A robot's main wheel ends beside the groove for its track's guide rib, and a removable rim must continue it outward, so that the endless track can slide on first. From the wheel's end face, the wheel has a 150 mm bore 3 mm deep and six M4 threads on a 158 mm circle, at steps of 56.8 degrees from the first; the main track covers the first 31 mm of the rim, and a second track, which the rim drives, begins at 35 mm and has its own guide rib from 55.5 mm. Both run on 180 mm and have round lugs of 10 mm, 19 to a turn of the wheel, centred on a 185 mm circle. Peak torque is 39 N m, mud and water get everywhere, and 240 rims are needed a year.

This rim has to run wet and gritty against rubber, so I choose acetal, which neither rusts nor needs grease. It is a ring, turned from tube and then slotted and drilled.

A 149.9 mm pilot, 2.5 mm long, centres it in the wheel. The running surface is 54 mm long and stops 1.5 mm before the second track's guide rib. The 19 slots are cut to a 12 mm circle for the 10 mm lugs, which leaves them 10.8 mm wide at the surface. Behind them the 168 mm bore leaves a 6 mm wall, or 2.5 mm under a slot.

A 4 mm flange takes the screws. At peak torque each carries 39 / 0.079 / 6 = 82 N. They sit under every third slot, and as 19 isn't divisible by three, the rim fits in one position only, with its slots in line with the wheel's.

CAD program (CadQuery, mm):

```python
"""Wheel rim; z runs outward along the axle, and the wheel's end face is at z = 158."""

import math
import cadquery as cq

WHEEL_SLOTS = 19
WHEEL_D = 180
RIM_SPLIT, RIM_PILOT, RIM_FLANGE = 158, 150, 4  # a main wheel's outer rim comes off beside the guide rib
SLOT_D = 12
LUG_OFF = 2.5
CLEAR = {2: 2.4, 2.5: 2.9, 3: 3.4, 4: 4.5, 5: 5.5, 6: 6.6, 8: 9}


def sin(a):
    return math.sin(math.radians(a))


def cos(a):
    return math.cos(math.radians(a))


def ring_of(d, count):
    return [(d / 2 * cos(360 * k / count), d / 2 * sin(360 * k / count)) for k in range(count)]


RIM_SCREWS = ring_of(158, WHEEL_SLOTS)[:-1:3]  # under every third slot, so that the rim fits only with its slots in line

bore, top = RIM_PILOT - 5, RIM_SPLIT + RIM_FLANGE
pilot_r, wheel_r = (RIM_PILOT - 0.1) / 2, WHEEL_D / 2

rim = (
    cq.Workplane("XZ")
    .polyline([
        (bore / 2, RIM_SPLIT - 2.5),
        (pilot_r - 0.5, RIM_SPLIT - 2.5),
        (pilot_r, RIM_SPLIT - 2),
        (pilot_r, RIM_SPLIT),
        (wheel_r - 1, RIM_SPLIT),
        (wheel_r, RIM_SPLIT + 1),
        (wheel_r, 212 - 1),
        (wheel_r - 1, 212),
        (168 / 2 + 0.5, 212),
        (168 / 2, 212 - 0.5),
        (168 / 2, top),
        (bore / 2, top),
    ])
    .close()
    .revolve(360, (0, 0, 0), (0, 1, 0))
)

lug_slots = (
    cq.Workplane("XY", origin=(0, 0, RIM_SPLIT))
    .pushPoints(ring_of(WHEEL_D + 2 * LUG_OFF, WHEEL_SLOTS))
    .circle(SLOT_D / 2)
    .extrude(212 - RIM_SPLIT)
)
screw_holes = (
    cq.Workplane("XY", origin=(0, 0, RIM_SPLIT))
    .pushPoints(RIM_SCREWS)
    .circle(CLEAR[4] / 2)
    .extrude(RIM_FLANGE)
)

result = rim.cut(lug_slots).cut(screw_holes)
```
